- Last gear of a toy's tongue drive. It pushes a slider to and fro by 29.8 mm and turns two eye shafts at its own speed.
- Datum: its axis, upright; heights in mm above the tongue's middle plane.
- Axle: a fixed 4 mm steel post from above. Its head, 6.4 across and 1.2 thick, carries the gear from below at height 11.1.
- Driven by an acetal pinion of 10 teeth, module 0.5, shifted +0.35, 21.5 from the axis. It reaches from height 9.1 to 12.1, where a wider wheel begins that overhangs the gear.
- Slider: a cross slot 3.95 wide in a plate from height 6.9 to 8.8; the floor below it is at 6.8.
- Eye shafts: two acetal mitre gears, 18 teeth, module 0.75, on level axes at height 20.5.
- The ceiling is at 28.1.
- 88 rpm; a clutch limits the torque to 0.11 N m.
- Greased, indoors; 100,000 a year.

Three jobs on one axis are best done by one piece, as no joint can then slip out of phase. It is moulded in nylon, which runs well against the acetal pinion and mitres.

The centre distance fixes 76 teeth, shifted the opposite way to the pinion. Their face is 2.4 mm. Half the stroke puts the crank pin at 14.9 mm; it is 3.8 thick, and at the clutch's limit it pushes with 0.11 / 0.0149 = 7.4 N at mid-stroke. It ends 0.3 mm above the floor, so it fills most of the plate's thickness.

The mitre teeth stand on the gear's upper side, and a sleeve runs up through them to just under the ceiling. It surrounds the post for 16.6 mm and holds the gear upright against the off-centre push of the pin. For that its bore has only 0.1° of draft, on a polished core pin with an ejector sleeve round it: it widens from 4.08 mm at its foot to 4.14 at the top. The gear can lean by (0.04 + 0.07) / 16.6 = 0.0066, or 0.4°, which with the end play keeps the pin 0.09 mm off the floor. A draft of 0.55°, as on the sleeve's outside, would widen the bore to 4.4 mm; the gear could then lean by (0.04 + 0.20) / 16.6 = 0.0144, or 0.8°, and with the end play that would bring the pin's end down on the floor. A recess below takes the post's head, which keeps it out of the slider's way. Both sets of teeth draw upward from the same mould half.

The model, in CadQuery:

```python
"""Crank gear. Spur teeth, the crank pin below them and the eyes' mitre above, on one sleeve."""

import math
import cadquery as cq

LEAST_DRAFT = 0.55
GAP = 0.3
MODULE, SHIFT, BACKLASH = 0.5, 0.35, 0.05  # the contact ratio is 1.4, and 1.2 with the play of the bearings taken up
CRANK_TEETH = 76
MITRE_TEETH = 18
MITRE_MODULE = 0.75
MITRE_TOE = 4.6
WHEEL_FACE = 2.4


def toward(point, length, angle):
    return point[0] + length * math.cos(math.radians(angle)), point[1] + length * math.sin(math.radians(angle))


PITCH_OUT = 36.8
PITCH_IN = 7
TRAY_TOP = 6.8
SHAFT_Z = 20.5
LID_Z = 28.1
CRANK_R = (PITCH_OUT - PITCH_IN) / 2
CRANK_PIN = 3.8
CRANK_Z = 9.3
CRANK_SEAT, CRANK_SLEEVE = CRANK_Z + 1.9, 7.1
POST_RUN = 4.08
POST_DRAFT = 0.1  # of the post's bore, on a polished core pin; with LEAST_DRAFT the gear could lean until its pin rubs on the floor
POST_HEAD = (6.4, 1.2)


def peg(root, tip, d, draft):
    """A boss or a cored hole, d across at its tip and wider toward its root."""
    root, tip = cq.Vector(root), cq.Vector(tip)
    length = (tip - root).Length
    return cq.Solid.makeCone(d / 2 + length * math.tan(math.radians(draft)), d / 2, length, root, tip - root)


def tooth_outline(z, teeth, flank):
    """flank: three (radius, half angle) from root to tip; the first tooth lies on +X."""
    outline = cq.Workplane("XY", origin=(0, 0, z))
    for k in range(teeth):
        rise, fall = ([toward((0, 0), r, 360 * k / teeth + way * half) for r, half in flank] for way in (-1, 1))
        outline = outline.lineTo(*rise[0]) if k else outline.moveTo(*rise[0])
        outline = outline.threePointArc(rise[1], rise[2]).lineTo(*fall[2]).threePointArc(fall[1], fall[0])
    return outline.close()


def involute(teeth, module, shift, addendum=1.0):
    """(radius, half angle of the tooth) at root, middle and tip, for 20 degrees of pressure angle."""
    pitch, angle = module * teeth / 2, math.radians(20)
    base, roll = pitch * math.cos(angle), lambda a: math.tan(a) - a
    at_pitch = (module * (math.pi / 2 + 2 * shift * math.tan(angle)) - BACKLASH) / (2 * pitch)
    radii = [pitch + module * (shift + h) for h in (-1.25, -0.1, addendum)]
    return [(r, math.degrees(at_pitch + roll(angle) - roll(math.acos(min(base / r, 1))))) for r in radii]


def bevel(teeth, mate, module, toe, heel):
    """Straight bevel teeth that run toward the origin, from toe to heel below it."""
    cone = math.atan2(teeth, mate)
    length, virtual = module * math.hypot(teeth, mate) / 2, teeth / math.cos(cone)
    flank = [
        (math.tan(cone + math.atan((r - module * virtual / 2) / length)), (half - math.degrees(0.04 / r)) / math.cos(cone))
        for r, half in involute(virtual, module, 0, 0.9)
    ]
    sections = [tooth_outline(-h, teeth, [(h * slope, half) for slope, half in flank]).val() for h in (toe, heel)]
    return cq.Workplane(obj=cq.Solid.makeLoft(sections, True))


pitch = MITRE_MODULE * MITRE_TEETH / 2
mitre = (
    bevel(MITRE_TEETH, MITRE_TEETH, MITRE_MODULE, MITRE_TOE, SHAFT_Z - CRANK_Z - WHEEL_FACE)
    .translate((0, 0, SHAFT_Z))
    .intersect(cq.Workplane("XY").circle(pitch + 0.3).extrude(SHAFT_Z))
)

sleeve = peg((0, 0, CRANK_SEAT), (0, 0, LID_Z - GAP), CRANK_SLEEVE - 0.2, LEAST_DRAFT)
pin = (
    cq.Workplane("XY", origin=(-CRANK_R, 0, TRAY_TOP + GAP))
    .circle(CRANK_PIN / 2)
    .extrude(CRANK_Z - TRAY_TOP - GAP)
    .faces("<Z")
    .chamfer(GAP)
)
bore = peg((0, 0, LID_Z), (0, 0, CRANK_SEAT), POST_RUN, POST_DRAFT)
head = cq.Workplane("XY", origin=(0, 0, CRANK_Z)).circle(POST_HEAD[0] / 2 + 0.3).extrude(CRANK_SEAT - CRANK_Z)

gear = (
    tooth_outline(CRANK_Z, CRANK_TEETH, involute(CRANK_TEETH, MODULE, -SHIFT))
    .extrude(WHEEL_FACE)
    .union(mitre)
    .union(cq.Workplane(obj=sleeve))
    .union(pin)
    .cut(cq.Workplane(obj=bore))
    .cut(head)
)

result = gear
```
